This is the frame of a linear actuator with 500 mm of stroke, bolted to a machine bed by M6 screws in two rows 76 mm apart at 200 mm pitch and located by two 6 mm pins on its centre line, 400 mm apart. It carries a rail 33 mm wide on a seat 5.5 mm above the bed, held by pairs of M4 screws 18 mm apart at 40 mm pitch, and encloses a carriage 167 mm long that needs 5.5 mm spare at each end: feet 63.5 mm wide up to 27.5 mm above the bed, legs 48 mm wide up to 49 mm, with parts at their ends that reach 26 mm off centre, then a 31 mm neck up to the table's underside at 55 mm. A loose steel band, 40 x 0.1 mm, closes the neck's slot on two magnet strips of 3 x 1.5 mm. End pieces need M6 threads 37.5 mm off centre, 8.5 and 23.5 mm high: all four at the motor end (x = 678), and at the other end only two, the low one on the -y side and the high one on the +y side. Two 4 mm dowels pressed into each end, 37.5 mm off centre and 16 mm high, locate these pieces. Roll reaches 207 N·m; 1,000 a year.

A constant section with a room, a slot and screw holes along its whole length suits an extrusion in 6063-T6, and 1,000 a year pays for the die. Stroke, carriage and spare room add up to 500 + 167 + 11 = 678 mm.

The slot is 33 wide, 1 mm clear of the neck on each side, and the lips start at 50, 1 mm above the legs. Ledges 31 high take the bed screws outside the carriage's room. The end pieces' screw holes are extruded in them and threaded only at the ends.

The rail needs a straighter seat than a die gives, so seat and a 1.5 mm high datum edge are milled with the body bolted down. The band lies 0.5 deep in a 41 mm recess, with the magnets 0.2 below it. The 3.5 mm floor beside the rail is the thin section in roll, and needs a proof load.

The model, in CadQuery:

```python
"""Body."""

import cadquery as cq

PITCH = {3: 0.5, 4: 0.7, 5: 0.8, 6: 1.0, 8: 1.25}
CLEAR = {3: 3.4, 4: 4.5, 5: 5.5, 6: 6.6}
LEAD_IN = 0.4
BODY_L, BODY_W, BODY_H = 678, 90, 53.8
UPPER_W, LEDGE_H, UPPER_R, LEDGE_R = 61, 31, 4.5, 2
GROOVE_Z, GROOVE_DEPTH = (9, 26.5), 2  # dovetail for the optional switches
BODY_WALL, FLOOR_T, ROOM_W, ROOM_H, LIP_Z, SLOT_W = 2.5, 3.5, 65, 28.5, 50, 33
SEAT_Z, DATUM_H, PAD_W = 5.5, 1.5, 40  # rail seat and its datum edge
BASE_HOLES = [(18 + 200 * k, side * 38) for k in range(4) for side in (-1, 1)]  # M6 clearance, 200 x 76
BASE_PIN, PIN_SLOT, BASE_PIN_X = 6, 7, (119, 519)  # 6 H9 hole and slot in the mounting face
PORT_Y, PORT_Z = 37.5, (8.5, 23.5)
PORTS = [(side * PORT_Y, z) for side in (-1, 1) for z in PORT_Z]
END_PORTS = [(-PORT_Y, PORT_Z[0]), (PORT_Y, PORT_Z[1])]
PORT_THREAD = 11
DOWEL_DEPTH = 7
DOWEL_TIGHT = 3.98
DOWELS = [(side * PORT_Y, sum(PORT_Z) / 2) for side in (-1, 1)]
BAND_Z = 53.3
BAND_RECESS_W = 41
STRIP_W = 3
STRIP_SEAT = 1.7
RAIL_W = 33
RAIL_PITCH = 40
RAIL_ROWS = 18
RAIL_HOLES = [(RAIL_PITCH * (k - 7.5), side * RAIL_ROWS / 2) for k in range(16) for side in (-1, 1)]


def outline(corners):
    """A sketch through corners (u, v, radius), counterclockwise."""
    sketch = cq.Sketch().polygon([c[:2] for c in corners + corners[:1]])
    for u, v, r in corners:
        if r:
            sketch = sketch.reset().vertices(cq.selectors.NearestToPointSelector((u, v, 0))).fillet(r)
    return sketch.reset()


def body_corners():
    """The extruded section (y, z)."""
    side, upper, groove, strip = BODY_W / 2, UPPER_W / 2, BODY_W / 2 - GROOVE_DEPTH, SLOT_W / 2 + STRIP_W
    right = [
        (side, 0, 1), (side, GROOVE_Z[0] + 0.5, 0.4), (groove, GROOVE_Z[0], 0.4), (groove, GROOVE_Z[1], 0.4), (side, GROOVE_Z[1] - 0.5, 0.4),
        (side, LEDGE_H, LEDGE_R), (upper, LEDGE_H, 1), (upper, BODY_H, UPPER_R),
        (BAND_RECESS_W / 2, BODY_H, 0), (BAND_RECESS_W / 2, BAND_Z, 0), (strip, BAND_Z, 0), (strip, BAND_Z - STRIP_SEAT, 0),
        (SLOT_W / 2, BAND_Z - STRIP_SEAT, 0.4), (SLOT_W / 2, LIP_Z, 0.4),
        (upper - BODY_WALL, LIP_Z, 2), (upper - BODY_WALL, ROOM_H, 1), (ROOM_W / 2, ROOM_H, 1), (ROOM_W / 2, FLOOR_T, 1.5), (PAD_W / 2, FLOOR_T, 0.8),
    ]
    edge = RAIL_W / 2
    pad = [(PAD_W / 2, SEAT_Z + DATUM_H, 0.5), (edge, SEAT_Z + DATUM_H, 0), (edge, SEAT_Z, 0), (-PAD_W / 2, SEAT_Z, 0)]
    return right + pad + [(-y, z, r) for y, z, r in reversed(right)]


ledge = cq.Workplane("XY", origin=(0, 0, LEDGE_H))
seat = cq.Workplane("XY", origin=(0, 0, SEAT_Z))
near_end = cq.Workplane("ZY")  # local x is z, local y is y
far_end = cq.Workplane("YZ", origin=(BODY_L, 0, 0))

body = cq.Workplane("YZ").placeSketch(outline(body_corners())).extrude(BODY_L)
body = body.copyWorkplane(far_end).pushPoints(PORTS).hole(6 - PITCH[6])
body = body.copyWorkplane(ledge).pushPoints(BASE_HOLES).hole(CLEAR[6], LEDGE_H)
body = (
    body.copyWorkplane(seat)
    .pushPoints([(BODY_L / 2 + x, y) for x, y in RAIL_HOLES])
    .hole(4, SEAT_Z)
)
body = body.copyWorkplane(seat).pushPoints([(BASE_PIN_X[1], 0)]).hole(BASE_PIN, SEAT_Z)
body = body.copyWorkplane(seat).pushPoints([(BASE_PIN_X[0], 0)]).slot2D(PIN_SLOT, BASE_PIN).cutBlind(-SEAT_Z)
body = body.copyWorkplane(near_end).pushPoints([(z, y) for y, z in END_PORTS]).hole(6, PORT_THREAD)
body = body.copyWorkplane(far_end).pushPoints(PORTS).hole(6, PORT_THREAD)
body = (
    body.copyWorkplane(near_end)
    .pushPoints([(z, y) for y, z in DOWELS])
    .cskHole(DOWEL_TIGHT, DOWEL_TIGHT + 2 * LEAD_IN, 90, DOWEL_DEPTH)
)
body = (
    body.copyWorkplane(far_end)
    .pushPoints(DOWELS)
    .cskHole(DOWEL_TIGHT, DOWEL_TIGHT + 2 * LEAD_IN, 90, DOWEL_DEPTH)
)

result = body
```
